Behind each drive wheel of a small indoor robot, the tail of a sprung arm hangs below the floor plate. It needs a guard against knocks from below, which also ends the arm's downward travel when the robot is lifted.

Datum: the plate's underside, in the middle of four tapped M4 holes at (±51, ±18); x outwards, y astern, mm. The plate is 4 mm thick, and nothing may stand up above it.

The arm is 20 wide, centred at x -23.5, and ends at y 3. Its underside is 32.5 below the plate. A rubber buffer, 15 high, hangs from it at y -7, and must land after dropping 19.5. It then presses with 65 N. A 4 mm cable runs astern beside the arm and must get out. The tyre ends at y -40. The floor is 97 below the plate; keep 20 clear. Two per robot, 600 a year.

The buffer's tip is 47.5 mm below the plate and drops 19.5 mm, so the landing face belongs 67 mm down. A U of 2 mm DC01 does this with four bends: 69 mm deep outside, which leaves 28 mm to the floor.

It is open fore and aft, so the cable runs straight out. It is 60 mm long, from y -30 to 30, which covers the arm's end and keeps 10 mm from the tyre. At 78 mm wide, its inner wall stands 3.5 mm from the arm.

The landing load is small. 65 N, 14.5 mm from the middle of one wall, bends the bottom with about 760 N mm; on 60 x 2² / 6 = 40 mm³ that is 19 MPa.

The feet turn outwards, so the screws can be reached from below. M4 x 6 screws pass 2 mm of foot and end flush with the plate's top. So deep a U needs a gooseneck punch for its last bends. Powder coating protects it near the wet floor.

The part in build123d (millimetres):

```python
"""Stirrup, drawn upside down: its feet lie on z = 0, the plate's underside, and z points down to the floor."""

from build123d import *

FLOOR_Z = 97
FRAME_T = 2
THIN_T = 1.5
CLEAR = {2.5: 2.9, 3: 3.4, 4: 4.5, 5: 5.5, 6: 6.6, 8: 9, 10: 11}
STIRRUP_W = 78
STIRRUP_L = 60
STIRRUP_Z = 28
FOOT = 20
FOOT_HOLE = 12
SIDES = (1, -1)  # left, right
UP = (0, 0, 1)


def grid(dx, dy, x=0, y=0):
    """The corners of a rectangle about (x, y); two points if a side is 0."""
    return sorted({(x + i * dx / 2, y + j * dy / 2) for i in SIDES for j in SIDES})


STIRRUP_HOLES = grid(STIRRUP_W + 2 * FOOT_HOLE, STIRRUP_L - 24)


def strip(corners, t, radius=None):
    """Section of a bent sheet: one face runs through the corners, the metal lies to its left."""
    radius = radius or t
    points = [Vector(*c) for c in corners]
    ways = [(b - a).normalized() for a, b in zip(points, points[1:])]
    lefts = [Vector(-w.Y, w.X) for w in ways]
    others = [p + (a + b) * (t / (1 + a.dot(b))) for p, a, b in zip(points, lefts[:1] + lefts, lefts + lefts[-1:])]
    with BuildSketch() as section:
        with BuildLine():
            Polyline(*others, *points[::-1], close=True)
        make_face()
        for p, q, a, b in zip(points[1:], others[1:], ways, ways[1:]):
            outside, inside = (p, q) if a.cross(b).Z > 0 else (q, p)
            fillet(section.vertices().sort_by_distance(outside)[0], radius + t)
            fillet(section.vertices().sort_by_distance(inside)[0], radius)
    return section.sketch


def hat(span, height, t=THIN_T):
    """Section of a strap with two feet on y = 0: span and height are outside sizes."""
    x, top = span / 2 - t, height - t
    return strip([(-span / 2 - FOOT, 0), (-x, 0), (-x, top), (x, top), (x, 0), (span / 2 + FOOT, 0)], t)


def circles(*patterns):
    """A sketch of holes: each pattern is a diameter and its places."""
    with BuildSketch() as sketch:
        for d, places in patterns:
            with Locations(*places):
                Circle(d / 2)
    return sketch.sketch


height = FLOOR_Z - STIRRUP_Z
with BuildPart() as stirrup:
    extrude(Plane.XZ * hat(STIRRUP_W, height, FRAME_T), STIRRUP_L / 2, both=True)
    extrude(circles((CLEAR[4], STIRRUP_HOLES)), FRAME_T, UP, mode=Mode.SUBTRACT)

result = stirrup.part
```
